Sponge seals push up under the 1.2 mm steel top of a laboratory cabinet, which would bulge and let water in. Design one stiffener for two places, across the top's underside. Distances are in mm: down from that underside, back from the cover's front edge, and sideways from the centre.

- Load: up to 190 N upward, spread along the stiffener. It may bow 1 mm; the sponge is pressed by 2.1.
- The cover is 463.6 wide inside, with 2 mm bend radii, and holds the stiffener's ends down.
- Front place: between a panel lip ending 19 back and a sponge ring starting 58.5 back. A box lid lies 25.6 down.
- Rear place: behind the ring, which ends 445.5 back; pipes start 461 back, 13 down. An insulated pipe crosses 181 to 219 to the right, 9.8 down; a foam duct lies beyond 206 to the left, 12.8 down.
- Damp air, and drips.
- 400 a year, two per cabinet.

Depth gives a stiffener its stiffness, and here the box lid limits it to 25.6 mm. The rib is an angle of 1.2 mm DC01 steel with a 22 mm upright leg, which leaves 3.6 mm over the lid. It is laser cut, bent once and powder coated with the cover.

The angle's second moment of area is about 2,300 mm⁴. Held at its ends, it bows 5 × 190 × 454³ / (384 × 210,000 × 2,300) = 0.5 mm. The shallower ends add under 0.2 mm, so it stays within 1 mm.

For the last 52 mm at each end, the leg is only 8 mm high. At the rear place one end passes 1.8 mm over the insulated pipe and the other over the foam duct. These ends are the weakest sections, and rely on the cover's sheet to share the bending.

The flat leg is 18 mm wide, room for spot welds to the cover. The 454 mm length stops short of the cover's bends, so the rib lies flat.

The part in CadQuery (millimetres):

```python
"""Cover rib.

z = 0 is the underside of the cover's top, and z points up. y = 0 is the front of the
upright leg, which stands 22 back from the cover's front edge at the front place and 450 at the rear.
"""

import cadquery as cq

THIN = 1.2
BEND_R = 2
RIB_L = 454
RIB_W = 18
RIB_H = 22
RIB_END = (52, 8)  # length and height of the shallow ends, which clear the insulated pipe and the foam duct

long, high = RIB_END

rib = (
    cq.Workplane("YZ")
    .polyline([
        (0, -RIB_H),
        (0, 0),
        (RIB_W, 0),
        (RIB_W, -THIN),
        (THIN, -THIN),
        (THIN, -RIB_H),
    ])
    .close()
    .extrude(RIB_L / 2, both=True)
)
rib = rib.edges(cq.selectors.NearestToPointSelector((0, THIN, -THIN))).fillet(BEND_R)
rib = rib.edges(cq.selectors.NearestToPointSelector((0, 0, 0))).fillet(BEND_R + THIN)

ends = (
    cq.Workplane("XY", origin=(0, 0, -RIB_H))
    .rarray(RIB_L, 1, 2, 1)
    .rect(2 * long, RIB_W)
    .extrude(RIB_H - high)
)

result = rib.cut(ends)
```
